A rod with up to 195 g of weights hangs from the long arm of a hardness tester's lever, 130 mm from the pivot. This insert is what it hangs on, and it must fix the point of load closely enough for forces true to 1%.

The aluminium lever is 8 mm wide and has an upright 6 mm hole, 6 mm deep and open below. The line of support must run parallel to the pivot's axis, over the middle of the hole and 2 mm above the lever's top. The rod is 3 mm thick, passes down through the insert, and rests on it with the flat underside of a 10 mm button. It has to hang plumb while the lever tilts by 1.34°. The load is 1.94 N, set down and lifted off many times a day. Output is 400 a year.

If the button lay on a flat collar, its load could wander 4 mm either way, and 4 / 130 is 3% of the force. A ridge settles where it acts. Its land is 0.3 mm wide, so the load can shift by 0.15 mm at most, or 0.12%. The flanks fall away at 45° for 1.3 mm, which lets the button stay level while the lever tilts.

The body is turned from O1 bar, the ridge is milled, and the piece is hardened so that repeated landings don't widen the land. The shank is then ground to 6.02 mm, a press fit in the lever's hole. An undercut below the 8 mm collar lets the collar seat flat.

A 4.5 mm bore takes the rod with 0.75 mm all round. It splits the ridge into two short lengths. Over the 8 mm of bore the tilt uses 8 x tan 1.34° = 0.19 mm of that clearance.

The model, in CadQuery:

```python
"""Knife edge. The origin is on the line of support, 2 mm above the lever's top; z is up and y runs along the ridge."""

import cadquery as cq

GRIP = 0.02  # how much larger the shank is than the lever's hole
LEVER_W = 8
LEVER_DROP = 8
KNIFE_D, KNIFE_BORE, KNIFE_H, KNIFE_LAND, KNIFE_SEAT = 6, 4.5, 1.3, 0.3, 2


def knife_edge_blank():
    bore_r, seat_r, neck_r = KNIFE_BORE / 2, (KNIFE_D + GRIP) / 2, (KNIFE_D - 0.3) / 2
    return (
        cq.Workplane("XZ")
        .polyline([
            (bore_r, -LEVER_DROP),
            (seat_r - 0.3, -LEVER_DROP),
            (seat_r, -LEVER_DROP + 0.3),
            (seat_r, -KNIFE_SEAT - 0.9),
            (neck_r, -KNIFE_SEAT - 0.9),
            (neck_r, -KNIFE_SEAT),
            (LEVER_W / 2, -KNIFE_SEAT),
            (LEVER_W / 2, 0),
            (bore_r, 0),
        ])
        .close()
        .revolve(360, (0, 0, 0), (0, 1, 0))
    )


land, foot = KNIFE_LAND / 2, KNIFE_LAND / 2 + KNIFE_H
flank = (
    cq.Workplane("XZ")
    .polyline([(land, 0), (foot, -KNIFE_H), (LEVER_W, -KNIFE_H), (LEVER_W, 0)])
    .close()
    .extrude(LEVER_W, both=True)
)
knife = knife_edge_blank().cut(flank).cut(flank.mirror("YZ"))

result = knife
```
